Last gear of a toy robot's drive, one in each foot: 400,000 a year. It turns the wheel's axle at 254 rpm with 12 mN m, and 38 mN m when the wheel is blocked. Indoor use, in a closed case.

Depths are from the case's seam. The driving pinion is acetal: 10 teeth, module 0.5, 20 degrees, profile shifted out by 0.25 module, at 9.75 centre distance, with its teeth from 6.0 to 8.6. We need a reduction of 2.9. On the same shaft as the pinion, a wheel 14.75 across turns between 4.4 and 6.0; stay clear of it.

The axle is 2 mm steel with a straight knurl, 2.08 over its crests and 1.88 at its roots, from depth 3.4 to 8.0. The gear must drive it without slipping. The case leaves room from 2.7 to 8.7, and 15.8 across.

A ratio of 2.9 on 10 teeth gives 29. I shift their profile in by 0.25 module, to match the pinion's shift and keep the 9.75 centres. The tip circle is then 15.25, inside the case's 15.8.

At 38 mN m the teeth carry 38 / 7.25 = 5.2 N. On 2.1 mm of face that is about 5.2 / (2.1 x 0.5 x 0.3) = 17 MPa, which nylon bears. I choose PA6 because it runs against acetal, and injection moulding because cut teeth would cost far more.

The torque also has to reach a 2 mm axle, so the grip needs length. A hub runs from depth 2.8 to 8.6, over the whole knurl. Its 1.98 bore lies midway between the knurl's crests and roots, so the crests bite and the nylon flows into the valleys. The hub can't be thick: the neighbouring wheel's rim passes 2.37 from the axis, and a 4.2 mm hub clears it by 0.27.

CAD program (CadQuery, mm):

```python
"""Axle gear."""

import math
import cadquery as cq

LEAD = 0.3
MODULE, SHIFT, BACKLASH = 0.5, 0.25, 0.1
AXLE_TEETH = 29
HUB_D = 4.2
PRESS_D = 1.98
AXLE_LAYER = (6.3, 8.4)
WEB = (3.5, 6)
WEB_SINK = 0.4
GEAR_GAP = 0.3


def polar(r, angle):
    return r * math.cos(math.radians(angle)), r * math.sin(math.radians(angle))


def spun(profile):
    """A round form, from its profile of (radius, z)."""
    return cq.Workplane("XZ").polyline(profile).close().revolve(360, (0, 0, 0), (0, 1, 0))


def tip_r(teeth):
    return MODULE * (teeth / 2 + (0.9 + SHIFT if teeth < 17 else 1 - SHIFT))


def spur(teeth, z0, z1):
    """An involute gear of 20 degrees, with a tooth on +X. Pinions are shifted out and wheels in."""
    shift, angle = SHIFT if teeth < 17 else -SHIFT, math.radians(20)
    pitch = MODULE * teeth / 2
    base, root, tip = pitch * math.cos(angle), pitch - MODULE * (1.2 - shift), tip_r(teeth)
    half = (MODULE * (math.pi / 2 + 2 * shift * math.tan(angle)) - BACKLASH / 2) / (2 * pitch) + math.tan(angle) - angle
    foot = max(base, root + 0.1)
    flank = [(r, math.degrees(half - math.tan(a := math.acos(base / r)) + a)) for r in (foot, (foot + tip) / 2, tip)]
    step = 360 / teeth
    profile = cq.Workplane("XY", origin=(0, 0, z0)).moveTo(*polar(foot, -flank[0][1]))
    for k in range(teeth):
        mid = k * step
        up, down = [polar(r, mid - a) for r, a in flank], [polar(r, mid + a) for r, a in reversed(flank)]
        profile = (
            profile.threePointArc(up[1], up[2])
            .lineTo(*down[0])
            .threePointArc(down[1], down[2])
            .lineTo(*polar(root, mid + flank[0][1]))
            .lineTo(*polar(root, mid + step - flank[0][1]))
            .lineTo(*polar(foot, mid + step - flank[0][1]))
        )
    return profile.close().extrude(z1 - z0)


def bore(d, z0, z1):
    """A hole with a lead-in at each end."""
    r = d / 2
    return spun([(0, z0), (r + 0.15, z0), (r, z0 + LEAD), (r, z1 - LEAD), (r + 0.15, z1), (0, z1)])


def sunk_web(face, floor):
    """A shallow ring in a wheel's face, which takes the mark of the gate."""
    inner, outer = WEB
    return spun([(inner, face), (inner + WEB_SINK, floor), (outer - WEB_SINK, floor), (outer, face)])


low, high = AXLE_LAYER
top = high + GEAR_GAP - 0.1
bottom = low - 3.5
hub = cq.Workplane("XY", origin=(0, 0, bottom)).circle(HUB_D / 2).extrude(top - bottom)

result = (
    spur(AXLE_TEETH, low, high)
    .union(hub)
    .cut(bore(PRESS_D, bottom, top))
    .cut(sunk_web(high, high - WEB_SINK))
)
```
